At each end of an overhead track a hydraulic damper stops a runaway carrier. Your part holds the damper and passes its force into a bracket under the rail.

Heights count down from the rail's underside. The bracket is a steel channel, open downward, 96 mm wide and 75 mm deep outside, 6 mm thick. Its top lies against the rail. Your part closes the end of the channel that faces the carrier.

The damper's body is threaded M45 × 1.5 all along and must be adjustable lengthwise. Its axis lies 43 mm down, in the middle of the channel. It is locked by a ring nut, 57 mm across, on each side of your part. A strike pushes it toward the channel with 11 kN. Two per track section, so 200 a year.

The strike presses the plate onto the channel's end, so the weld only holds it in place and the plate works in bending. Half the force, 5.5 kN, goes to each leg. The nut presses about 16 mm from the middle on average and the leg supports at 42, which makes about 141 N m. Beside the hole 38.5 mm of height remain, so 12 mm thickness gives 153 MPa. That leaves out the help from the channel's top. At 10 mm it would be 220 MPa, almost the yield of S235.

The hole is 45.5 mm and plain: the damper slides through, and its two nuts set and lock it. That saves cutting a fine thread.

The plate is 112 × 84, laser cut. It stands 8 mm past the channel on each side and 9 mm below it, room for fillet welds. It is zinc plated after welding.

The model, in CadQuery:

```python
"""Stop plate."""

import cadquery as cq

RAIL_H = 180
DAMPER_D = 45
STOP_PLATE = (112, 84, 12)
FOOT_TOP = -108
FOOT_T = 50
BUFFER_Z = FOOT_TOP - FOOT_T / 2


def make_stop_plate():
    return (
        cq.Workplane("XY")
        .box(*STOP_PLATE, centered=(True, True, False))
        .translate((0, -STOP_PLATE[1] / 2, 0))
        .edges("|Z")
        .fillet(6)
        .faces(">Z")
        .workplane(origin=(0, BUFFER_Z + RAIL_H / 2, 0))
        .hole(DAMPER_D + 0.5)
    )


result = make_stop_plate()
```
